Cover the front and top of a drive at the left end of a moving bridge. Take the lower front corner of the bridge's end face as datum; sizes run outward, back and up. The end face is 230 mm deep and 320 mm high.

The motor is 80 mm square and upright. Its axis is 190.5 out and 115 back, and its top is 297 up. A base plate lies level with the datum and reaches 274 out. A flat 2 mm rear sheet, 270 mm long, stands with its front face 230 back and will be joined to your part. A 4 mm steel lug, 32 mm wide and centred 252 out, will be welded inside the foot of your front and screwed down to the base plate. The outer end stays open for service.

Operators want to see the motor. A smoked pane of 200 × 160 mm, centred 130 out and 224 up, is glued inside the front. The cover carries no load, only dust and knocks. Yearly need: 12.

Front and top can be one piece with a single bend, which leaves no seam along the front edge. I use 2 mm DC01 sheet, laser-cut and folded to an inner radius of 2 mm.

The front is 320 mm high, so it continues the bridge's face in line, and the top runs 230 mm back to meet the rear sheet. The inside of the top is 318 mm up, 21 mm above the motor. The width is 270 mm, which covers the motor's outer side at 230.5 mm and still stands on the base plate.

The window is 171 × 132 mm with its lower inner corner cut off at a slant. It leaves the pane a glued margin of 14 to 15 mm along its straight sides. It is cut in the flat along with the outline, so it costs no extra set-up.

The part in build123d (millimetres):

```python
"""Left hood. Front and top of an end housing, which is open at its outer end.

From the datum corner, x runs outward, y up and z back.
"""

from build123d import *

BRIDGE_D = 230
BRIDGE_H = 320
HOUSING_L, SHEET_T = 270, 2
HOUSING_WINDOW = [(45, 290), (216, 290), (216, 158), (100, 158), (45, 212)]


def fold(mid_line, thickness, width, plane=Plane.XZ):
    """Sheet bent along a mid line, at an inner radius of one thickness."""
    with BuildSketch(plane) as section:
        with BuildLine():
            FilletPolyline(*mid_line, radius=1.5 * thickness)
        trace(line_width=thickness)
    extrude(section.sketch, amount=width / 2, dir=plane.z_dir, both=True)


side = -1

mid = SHEET_T / 2
with BuildPart() as hood:
    fold([(0, mid), (BRIDGE_H - mid, mid), (BRIDGE_H - mid, BRIDGE_D)], SHEET_T, HOUSING_L, Plane.YZ.offset(-side * HOUSING_L / 2))
    with BuildSketch():
        Polygon(*[(-side * x, y) for x, y in HOUSING_WINDOW], align=None)
    extrude(amount=SHEET_T, both=True, mode=Mode.SUBTRACT)

result = hood.part
```
